- Operator panel on the sloping end of a driverless carrier. Datum: panel middle, x across, v up the slope.
- Lies on a plastic recess floor, 475 mm wide at v 90 and 560 at v -99. M5 fixings at (±231, -66) and (±203, 65).
- The opening behind is 380 x 159 about (0, -1.5), joined with 456 x 56 about (0, -28).
- 22 mm devices: switch (-155, 24), beacon (165, 24), emergency stop (0, -66), buttons (-155, -38), (±77, -66), Ethernet (150, -55), USB (210, -40).
- Touch panel, 0.6 kg: body 188 x 100 about (0, 12); M3 at x ±101, v -23 and 47.
- Two hinges for a screen cover: M3 at x ±78 and ±102, v 79. Behind these the panel rests on the recess floor.
- The stop gets struck by hand. Indoors; 30 a year.

Thirty panels a year with some twenty holes each call for laser cutting, where a hole costs no tool. The sheet is 3 mm aluminium 5052, anodised so that hands don't mark it. It is stiff enough across the opening, and the devices' nuts clamp it directly.

The outline is a trapezium, 512 mm wide at the bottom, 446 at the top and 168 high, with 15 mm corners. It follows the recess and overlaps the opening all round, so the edges rest on the recess floor. The emergency stop sits 15 mm from the opening's lower edge, so a blow goes almost straight into that support.

Eight round holes are 22.3 mm, the standard size for these devices. The touch panel's cut-out is 189 x 101, which leaves 0.5 mm a side. Its corners have a 1 mm radius, which leaves a square-cornered body 0.3 mm there; with 2 mm it would catch by 0.1 mm. Between it and the stop 16 mm of sheet remain, and below the stop 7 mm.

The hinge holes are countersunk from behind, because screw heads there would lift the panel off the recess floor.

CAD program (build123d, mm):

```python
"""Front plate."""

from build123d import *

PLATE_T = 3
PLATE_V = 84
PLATE_W = (256, 223)
PLATE_R = 15
PLATE_SCREWS = [(s * x, v) for x, v in ((231, -66), (203, 65)) for s in (-1, 1)]
BUTTON_HOLE = 22.3
SWITCH_AT, BEACON_AT, STOP_AT = (-155, 24), (165, 24), (0, -66)
BUTTONS_AT = [(-155, -38), (-77, -66), (77, -66)]
ETHERNET_AT, USB_AT = (150, -55), (210, -40)
SCREEN_V = 12
SCREEN_BODY = (188, 100, 36)
SCREEN_SCREWS = [(x, SCREEN_V + v) for x in (-101, 101) for v in (-35, 35)]
HINGE_X = 90
HINGE_V = 73
HINGE_SCREW_X, LEAF_V = 12, (-12, 6)
CLEAR = {3: 3.4, 4: 4.5, 5: 5.5, 6: 6.6, 8: 9, 10: 11, 12: 13.5}
SUNK_HEAD = 2.24  # ISO 10642, in diameters


def at(x, y, z, way=(0, 0, 1), across=None):
    """A place whose z points along way."""
    return Plane((x, y, z), x_dir=across, z_dir=way).location


def control_plate(round_holes, windows, screws):
    with BuildPart() as plate:
        with BuildSketch() as outline:
            Polygon((-PLATE_W[0], -PLATE_V), (PLATE_W[0], -PLATE_V), (PLATE_W[1], PLATE_V), (-PLATE_W[1], PLATE_V), align=None)
            fillet(outline.vertices(), PLATE_R)
            with Locations(round_holes):
                Circle(BUTTON_HOLE / 2, mode=Mode.SUBTRACT)
            for centre, size in windows:
                with Locations(centre):
                    RectangleRounded(*size, 1, mode=Mode.SUBTRACT)  # a radius of 2 would catch a square-cornered body
        extrude(amount=PLATE_T)
        for diameter, places in [(CLEAR[5], PLATE_SCREWS), *screws]:
            with Locations(places):
                Hole(diameter / 2)
    return plate.part


hinges = [(s * HINGE_X + t * HINGE_SCREW_X, HINGE_V + LEAF_V[1]) for s in (-1, 1) for t in (-1, 1)]
screen = ((0, SCREEN_V), (SCREEN_BODY[0] + 1, SCREEN_BODY[1] + 1))
blank = control_plate([SWITCH_AT, BEACON_AT, STOP_AT, ETHERNET_AT, USB_AT, *BUTTONS_AT], [screen], [(CLEAR[3], SCREEN_SCREWS)])
with BuildPart() as plate:
    add(blank)
    with Locations([at(x, v, 0, (0, 0, -1)) for x, v in hinges]):  # sunk from behind, where the plate lies on the recess floor
        CounterSinkHole(CLEAR[3] / 2, 3 * SUNK_HEAD / 2, PLATE_T, 90)

result = plate.part
```
